- Purpose: close the rear half of a rover's equipment box from above. It comes off for service with the steering gear in place.
- Datum: steering axis, at the side plates' upper edges; x forward, y left, z up.
- Side plates: y ±305 to ±315. Edges run flat to x −160, then turn down with a 53.5 mm radius. M4 threads at x −50 and −142, y ±311.
- The lower skin ends at z −62.5; a seal lip needs about 2 mm above it.
- A front cover begins at x 1. A foam seal on a beam lies under the joint.
- A fixed round foot, 120 mm across, rises through the joint on the axis. Its rubber ring needs a flat face out to 70 mm radius.
- A steering bar passes 14 mm above the datum.
- A 4 mm radio lead comes through at x −90, y 235.
- Outdoors, in rain. Two a year.

With a bar only 12.5 mm above its top, the cover can't lift off; it has to slide out rearwards. So its front edge runs through the middle of the foot, with a half-round cut of 61 mm radius that leaves 1 mm of clearance.

I cut it from 1.5 mm 5052 sheet by laser and roll one shoulder of 55 mm outside radius. The shoulder follows the side plates and stiffens the 630 mm span at the rear. The beam's foam supports the front edge, which stops at x −1 and so leaves 2 mm for the seal's lip.

Below the shoulder a 7 mm upright skirt ends at z −60.5, 2 mm above the lower skin.

Four 4.5 mm holes take the M4 screws. A 12 mm hole holds a grommet for the radio lead. The top is otherwise plain, so the rubber ring seals on flat metal.

CAD program (build123d, mm):

```python
"""Rear cover. The brief's datum lies at z = 426.5 here; x and y are the brief's."""

import math
from build123d import *

WALL_Y = 315  # outer face of the side plates
RIGHT, LEFT = -1, 1
CLEAR = {3: 3.4, 4: 4.5, 5: 5.5, 6: 6.6, 8: 9}
BOX_TOP, BOX_BOTTOM, BOX_HALF = 428, 147, 215
SHOULDER_R, CHINE_R, BOX_LEAN, SKIN_T = 55, 20, 14, 1.5
SKIRT, SEAM_GAP = 8, 1  # from the shoulder down to the seam's middle, and from a seam's middle to each skin's edge
COVER_SCREW_X = (50, 142)
SKIN_SCREW_Y = WALL_Y - 4
CLINCH_HOLE = 5.4
RADIO_AT, RADIO_PORT, GROMMET_HOLE = (105, 235), (-90, 235), 12
UNIT_EAR = 10
RADIO = (64, 44, 22)
FOOT_D = 120
FOOT_HOLE = FOOT_D + 2


def polar(radius, angle, about=(0, 0)):
    return (about[0] + radius * math.cos(math.radians(angle)), about[1] + radius * math.sin(math.radians(angle)))


def outline(points, plane=Plane.XY):
    with BuildSketch(plane) as sketch:
        Polygon(*points, align=None)
    return sketch.sketch


LEAN = math.radians(BOX_LEAN)
KNEE = (BOX_HALF, BOX_TOP - SHOULDER_R - SKIRT)
WALL_L = (KNEE[1] - BOX_BOTTOM - CHINE_R * (1 - math.sin(LEAN))) / math.cos(LEAN)
CHINE = polar(-CHINE_R, -BOX_LEAN, polar(-WALL_L, 90 - BOX_LEAN, KNEE))


def box_section(inset, plane=Plane.XZ):
    top = [polar(SHOULDER_R - inset, a, (BOX_HALF - SHOULDER_R, BOX_TOP - SHOULDER_R)) for a in (90, 45, 0)]
    knee = (BOX_HALF - inset, KNEE[1] + inset * math.tan(LEAN / 2))
    low = [polar(CHINE_R - inset, a, CHINE) for a in (-BOX_LEAN, -45, -90)]
    with BuildSketch(plane) as sketch:
        with BuildLine():
            Line((0, BOX_TOP - inset), top[0])
            ThreePointArc(*top)
            Polyline(top[2], knee, low[0])
            ThreePointArc(*low)
            Line(low[2], (0, BOX_BOTTOM + inset))
            mirror(about=Plane.YZ)
        make_face()
    return sketch.sketch


def skin(keep_top, gap=SEAM_GAP):
    """The box's skin above or below its seam."""
    edge, lean = ((KNEE[0], KNEE[1] + gap), 0) if keep_top else (polar(-gap, 90 - BOX_LEAN, KNEE), BOX_LEAN)
    inner, outer = (polar(out, -lean, edge) for out in (-10, 10))
    half = [inner, outer, (outer[0], BOX_TOP + 10 if keep_top else BOX_BOTTOM - 10)]
    with BuildSketch(Plane.XZ) as sketch:
        add(box_section(0, Plane.XY))
        add(box_section(SKIN_T, Plane.XY), mode=Mode.SUBTRACT)
        add(outline([*half, *((-x, z) for x, z in half[::-1])]), mode=Mode.INTERSECT)
    return sketch.sketch


def unit_holes(size, at):
    return [(at[0] + s * (size[0] + UNIT_EAR) / 2, at[1]) for s in (-1, 1)]


def cover_holes(way):
    own = (unit_holes(RADIO, RADIO_AT), CLINCH_HOLE) if way > 0 else ([RADIO_PORT], GROMMET_HOLE)
    return [([(way * x, side * SKIN_SCREW_Y) for x in COVER_SCREW_X for side in (RIGHT, LEFT)], CLEAR[4]), ([(0, 0)], FOOT_HOLE), own]


way = -1

with BuildPart() as half:
    extrude(skin(True), WALL_Y, both=True)
    split(bisect_by=Plane((way * SEAM_GAP, 0, 0), z_dir=(way, 0, 0)))  # the seam over the beam
    for places, diameter in cover_holes(way):
        with Locations(*((x, y, BOX_TOP) for x, y in places)):
            Hole(diameter / 2, 5)

result = half.part
```
